Electronics of a driverless carrier, 9 kg in all, need a dry housing on its steel floor plate; this piece is the housing's bottom and long sides, while others close its ends and top. Origin: centre of the underside. Units and wiring fill y ±221 mm, x ±400 mm and 146 mm of height; a battery's foot stands at y -260, the underside of the deck's rollers 330 mm up. The units' M5 screws reach the floor's threads at x 367.5 (y -212, -88), 277.5 (-212, -118), 297.5 (-67, 117), ±65 (-214, 0), 20 and -57 (20, 214) and -317.5 (-212, -108, -87, -43, -22, 82, 108, 212); M3 standoffs at x 252.5, 307.5 and 362.5 (140, 210). Water drips from above and runs along the floor. 50 a year.

Water on the floor is the threat, so the lower edges shouldn't be seams. One sheet forms bottom and both long sides, with two bends: a trough 900 mm long, 470 mm wide and 148 mm high. That holds units and wiring and leaves 25 mm to the battery's foot.

DC01 of 2 mm bends cleanly to a 2 mm inside radius and is thick enough to weld tight to the ends and top without burning through. It carries little itself: the bottom lies on the floor plate, and the units' screws go through it into the plate's threads, so they hold the units and the box at once. Laser-cut holes of 5.5 mm for the 22 M5 screws and 3.4 mm for the six standoffs give a little play against the floor's threads. Bedding on sealant and thread sealant keep these holes dry. The welded box is powder coated.

The part in FreeCAD (millimetres):

```python
"""Control box."""

import FreeCAD as App
import Part
from FreeCAD import Vector

CLEARANCE = {3: 3.4, 4: 4.5, 5: 5.5, 6: 6.6, 8: 9, 10: 11, 12: 13.5, 16: 17.5}  # screw holes
CHAIN_PITCH = 15.875
CHAIN_SPAN = 20  # pitches from roller to roller
ROLLER_PITCH = CHAIN_SPAN * CHAIN_PITCH
BOX_L = 900
BOX_W = 470
BOX_H = 150
BOX_T = 2
BOX_R = 2
HATCH_XS = (-ROLLER_PITCH, 0, ROLLER_PITCH)
UNIT_EAR = 14
UNITS = {  # middle in the box, then its size along x, y and z
    "Fuse": ((HATCH_XS[2] + 50, -150), (40, 110, 36)),
    "Contactor": ((HATCH_XS[2] - 40, -165), (66, 80, 66)),
    "Computer": ((HATCH_XS[2] - 20, 25), (110, 170, 50)),
    "Traction inverter": ((HATCH_XS[1], -107), (150, 200, 56)),
    "Safety controller": ((HATCH_XS[1] + 20, 117), (110, 180, 55)),
    "Rescue relays": ((HATCH_XS[1] - 57, 117), (36, 180, 45)),
    "Steering drive": ((HATCH_XS[0], -160), (150, 90, 45)),
    "Branch fuse": ((HATCH_XS[0], -65), (70, 30, 36)),
    "Deck drive": ((HATCH_XS[0], 30), (150, 90, 45)),
    "Converter": ((HATCH_XS[0], 160), (150, 90, 45)),
}
BOARD_AT = (HATCH_XS[2] - 10, 175)
BOARD_HOLES = [(x, y) for x in (-55, 0, 55) for y in (-35, 35)]


def unit_screws(name):
    (x, y), (length, width, _) = UNITS[name]
    columns = (-length / 2 + 10, length / 2 - 10) if name == "Traction inverter" else (0,)
    return [(x + column, y + s * (width + UNIT_EAR) / 2) for s in (-1, 1) for column in columns]


UNIT_SCREWS = [p for name in UNITS for p in unit_screws(name)]
STANDOFFS = [(BOARD_AT[0] + x, BOARD_AT[1] + y) for x, y in BOARD_HOLES]


def rounded_block(width, bottom, top, radius):
    """A block as long as the box, with its two long bottom edges rounded."""
    block = Part.makeBox(BOX_L, width, top - bottom, Vector(-BOX_L / 2, -width / 2, bottom))
    edges = [e for e in block.Edges
             if abs(e.CenterOfMass.z - bottom) < 0.01 and abs(e.CenterOfMass.y) > 1]
    return block.makeFillet(radius, edges)


def bores(places, d, depth):
    """Holes that go in along -z of each place."""
    return [Part.makeCylinder(d / 2, depth, place, Vector(0, 0, -1)) for place in places]


WALL_H = BOX_H - BOX_T


def make_control_box():
    outside = rounded_block(BOX_W, 0, WALL_H, BOX_R + BOX_T)
    inside = rounded_block(BOX_W - 2 * BOX_T, BOX_T, BOX_H, BOX_R)
    box = outside.cut(inside)
    holes = bores([Vector(x, y, BOX_T) for x, y in UNIT_SCREWS], CLEARANCE[5], BOX_T)
    holes += bores([Vector(x, y, BOX_T) for x, y in STANDOFFS], CLEARANCE[3], BOX_T)
    return box.cut(holes)


result = make_control_box()
Part.show(result)
```
